Needed: 400 gears a year that pass a motor's torque to a long shaft inside a robot's forearm. The datum is the front face of the gearbox's end plate; distances run forward.

- The driving gear has 57 teeth of module 2, lies from 2 to 18 mm, and is 114 mm away. The speeds are equal.
- The gear is carried by two ball bearings, 25 × 37 × 7. One is sunk in the plate, flush with its face. The other sits in the next wheel, from 21 to 28 mm; that wheel's face is at 21 mm.
- The Ø14 shaft starts at 3.5 mm, with a cone that grows from 12 to 14 mm over 1.7 mm. Its 4 mm key stands out by 1.5 mm and lies from 5.5 to 23.5 mm.
- The plate, with this gear in it, is pushed over the shaft without sight of it.
- Peak 11.1 N m at about 3,850 rpm, in oil.

With equal speeds at 114 mm the wheel has 57 teeth of module 2. Its pitch line runs at 23 m/s, so I make it of 16MnCr5, hobbed, case-hardened and then honed, with all seats ground.

The hub carries a bearing seat of 25.01 mm at each end, with Ø28 shoulders. The front shoulder is 3 mm long and keeps the teeth that far from the next wheel. With a bearing on either side, the teeth don't tilt.

The bore is 14.04 mm, so it slides over the shaft. Toward the plate it narrows to 12 mm at 3 mm from the datum. That step leaves 0.5 mm before the shaft's end. Its edge has a 0.5 mm chamfer, so the coned end can wander back 1 mm before the step stops it.

The keyway is 4.05 mm wide and broached through the whole hub. The extra width helps the blind push. Under the bearing seats 3.7 mm of wall remains above it.

The model, in CadQuery:

```python
"""A6 wheel. z runs forward from the rear face of the teeth, which lies 2 mm in front of the end plate's face."""

import math
import cadquery as cq


def polar(radius, angle):
    return radius * math.cos(math.radians(angle)), radius * math.sin(math.radians(angle))


LEAD_IN = 0.5
PLAY = 0.04  # goes on the bore, so that it slides over the shaft
SNUG = 0.01  # goes on the bearing seats, k5
BACKLASH = 0.16

# DIN 6885 parallel key, 4 x 4 x 18: one size for all wrist shafts, whose walls are thin; 76 MPa in this hub at peak torque
key_width = 4.05  # D10, in the hubs that are pushed on blind
key_room = 1.8

module, teeth, width = 2, 57, 16


def flank(module, teeth, top):
    """Radius and half angle of a 20 degree involute gap, from the root to so many modules above the pitch circle."""
    pitch, pressure = module * teeth / 2, math.radians(20)
    base, root = pitch * math.cos(pressure), pitch - 1.25 * module
    radii = [root + (pitch + top * module - root) * (k / 6) ** 1.5 for k in range(7)]
    rolls = [math.acos(base / r) for r in radii]
    return [(r, (math.pi * module / 2 + BACKLASH / 2) / 2 / pitch - math.tan(pressure) + pressure + math.tan(t) - t) for r, t in zip(radii, rolls)]


def spur_gaps(module, teeth, width):
    """The tooth gaps; a tooth stands on +x."""
    side = [polar(r, math.degrees(a)) for r, a in flank(module, teeth, 1.15)]
    other = [(x, -y) for x, y in reversed(side)]
    gap = (
        cq.Workplane("XY")
        .moveTo(*side[0])
        .spline(side[1:], includeCurrent=True)
        .lineTo(*other[0])
        .spline(other[1:], includeCurrent=True)
        .close()
        .extrude(width)
        .val()
    )
    return (
        cq.Workplane("XY")
        .polarArray(0, 180 / teeth, 360, teeth)
        .eachpoint(lambda loc: gap.moved(loc))
    )


start, end = -9, 26
seat = (25 + SNUG) / 2
shoulder = 28 / 2
tip = module * (teeth + 2) / 2
stop = 12 / 2
bore = (14 + PLAY) / 2

outer = [
    (seat - LEAD_IN, start), (seat, start + LEAD_IN), (seat, -2),
    (shoulder - LEAD_IN, -2), (shoulder, -2 + LEAD_IN), (shoulder, 0),
    (tip - LEAD_IN, 0), (tip, LEAD_IN),
    (tip, width - LEAD_IN), (tip - LEAD_IN, width),
    (shoulder, width), (shoulder, 19 - LEAD_IN), (shoulder - LEAD_IN, 19),
    (seat, 19), (seat, end - LEAD_IN), (seat - LEAD_IN, end),
]
inner = [
    (stop + LEAD_IN, start), (stop, start + LEAD_IN),
    (stop, 1 - LEAD_IN), (stop + LEAD_IN, 1),
    (bore, 1), (bore, end - LEAD_IN), (bore + LEAD_IN, end),
]

keyway = cq.Workplane("XY", origin=(0, 0, start)).box(
    bore + key_room, key_width, end - start, centered=(False, True, False)
)

wheel = (
    cq.Workplane("XZ")
    .polyline(outer + inner[::-1])
    .close()
    .revolve(360, (0, 0, 0), (0, 1, 0))
    .cut(spur_gaps(module, teeth, width))
    .cut(keyway)
)

result = wheel
```
